This side plate of a sliding coil jaw, 12 a year, joins a bridge above a beam to a bridge below it and to the gripping pad's slope. From the lower bridge's rear end, x forward, and the beam's underside, z up, the lower bridge (x 0 to 250, z -60 to -20), a face plate sloping from (226, -695) up and back at 8 degrees from the vertical, a toe bar (x 250 to 300, z -765 to -745) and, over the upper bridge, a ledge 20 mm thick (x 10 to 430, z 362 to 392) are welded to its inner face, the upper bridge takes M12 screws at x 40, 220 and 400, z 342, and a stop pin with a 30 mm spigot goes in at (250, 60). It carries 165 kN rearward at z = -371 and 390 kN upward at x = 378, through that ledge; a load chain passes 52 mm outside its inner face, the coil stays beyond x = 325, the jaw's end stop meets its rear edge at x = 0 from z = 100 to 300, and grease must reach the slope at (255, -625).

The upward pull lies well forward of the plate's narrowest part, just above the lower bridge, so bending decides the size. There the plate is about 258 mm deep and 40 thick. 390 kN at 228 mm from its middle gives 200 MPa in bending, plus 38 in tension: 238 MPa, at the front edge. S355 carries that, and I round this inner corner to 150 mm to keep the stress from peaking.

40 mm also leaves 12 mm to the passing chain. Above the beam the plate reaches forward to x = 500, over the upper bridge's front screw. Below, it tapers toward the toe, where the moment fades. The rear edge is upright from z = 100, square to the end stop.

The plate is flame-cut. The bridge's screws are countersunk, so their heads don't stand out toward the chain. A countersunk M10 hole gives access for grease, and a flush screw closes it.

The model, in build123d:

```python
"""Far jaw cheek, drawn as the near one and then mirrored.

It lies on its inner face, with y up from the beam's underside. In the sizes below x runs forward, and the rear edge is at x = -810.
In the mirrored result x runs backward, and the rear edge is at x = 810.
"""

import cmath
import math
from build123d import *

JAW_OPENS = 110
BEAM_H = 300
BEAM_TIP = -920
JAW_T = 40
JAW_BACK = BEAM_TIP + JAW_OPENS
JAW_TOP = 385
LINER_T = 20
SHIM_T = 1.5
SLIDE_PLAY = 0.2
BRIDGE_T = 40
UPPER_Z = BEAM_H + SLIDE_PLAY + LINER_T + SHIM_T
BRIDGE_SCREWS_X = (-770, -590, -410)
CHAIN_STOP = (-560, 60)
CHAIN_STOP_SPIGOT = 30
JAW_KNEE = complex(JAW_BACK, 100)
JAW_HEEL = complex(-665, -715)
JAW_THROAT = (-537, -15)
JAW_THROAT_R = 150
GREASE_PLUG = (-555, -625)  # a screw in each cheek closes the hole through which the wedge's races are greased
COARSE = {4: 0.7, 5: 0.8, 6: 1, 8: 1.25, 10: 1.5, 12: 1.75, 16: 2}
TAP_DRILL = {4: 3.3, 6: 5, 8: 6.8, 10: 8.5, 12: 10.2, 16: 14}
CLEAR = {4: 4.5, 5: 5.5, 6: 6.6, 8: 9, 10: 11, 12: 13.5, 16: 17.5}


def way(degrees):
    return cmath.rect(1, math.radians(degrees))


def heading(vector):
    return math.degrees(cmath.phase(vector))


def xy(point):
    return point.real, point.imag


AXES = {"+Z": ((1, 0, 0), (0, 0, 1)), "-Z": ((1, 0, 0), (0, 0, -1)), "-Y": ((1, 0, 0), (0, -1, 0)), "+Y": ((1, 0, 0), (0, 1, 0)), "+X": ((0, 1, 0), (1, 0, 0)), "-X": ((0, -1, 0), (-1, 0, 0))}


def at(x, y, z, axis="+Z", turn=0):
    """A place whose own z points along the axis, turned about it."""
    return Location(Plane((x, y, z), *AXES[axis])) * Rot(0, 0, turn)


DOWN = (Align.CENTER, Align.CENTER, Align.MAX)


def plate(outline, thickness, z=0, mode=Mode.ADD, throat=None):
    """throat: a corner and the radius that rounds it."""
    with BuildSketch(Plane.XY.offset(z)) as sketch:
        Polygon(*outline, align=None)
        if throat:
            fillet(sketch.vertices().sort_by_distance(throat[0])[0], throat[1])
    extrude(sketch.sketch, thickness, dir=(0, 0, 1), mode=mode)


def drilled(places, d, depth):
    with Locations(*places):
        Cylinder(d / 2, depth, align=DOWN, mode=Mode.SUBTRACT)


def through(points, d, thickness):
    drilled([(x, y, thickness) for x, y in points], d, thickness)


def tapped(places, d, depth, drill_depth=None):
    """The thread, and the tap drill three pitches deeper unless it goes right through."""
    drilled(places, d, depth)
    drilled(places, TAP_DRILL[d], drill_depth or depth + 3 * COARSE[d])


def sunk(places, d, mouth, depth):
    drilled(places, d, depth)
    with Locations(*places):
        Cone(d / 2, mouth / 2, (mouth - d) / 2, align=DOWN, mode=Mode.SUBTRACT)


JAW_OUTLINE = [(JAW_BACK, JAW_TOP), xy(JAW_KNEE), xy(JAW_HEEL), (-572, -725), (-560, -772), (-495, -765), JAW_THROAT, (-310, 310), (-320, JAW_TOP)]
JAW_SLANT = heading(JAW_HEEL - JAW_KNEE)
CLIPS = [Pos(*xy(p), JAW_T / 2) * Rot(0, 0, turn) * at(0, 0, 0, "-X") for p, turn in ((JAW_KNEE + 225j, 0), (JAW_KNEE + 130 * way(JAW_SLANT), JAW_SLANT + 90))]  # threads for cable clips, which only the near cheek has


def make_near_jaw_cheek(clips=True):
    with BuildPart() as part:
        plate(JAW_OUTLINE, JAW_T, throat=(JAW_THROAT, JAW_THROAT_R))
        sunk([(x, UPPER_Z + BRIDGE_T / 2, JAW_T) for x in BRIDGE_SCREWS_X], CLEAR[12], 27, JAW_T)
        through([CHAIN_STOP], CHAIN_STOP_SPIGOT, JAW_T)
        sunk([(*GREASE_PLUG, JAW_T)], 10, 22.5, JAW_T)
        if clips:
            tapped(CLIPS, 6, 14)
    return part.part


near = make_near_jaw_cheek(clips=False)
with BuildPart() as part:
    mirror(near, Plane.YZ)

result = part.part
```
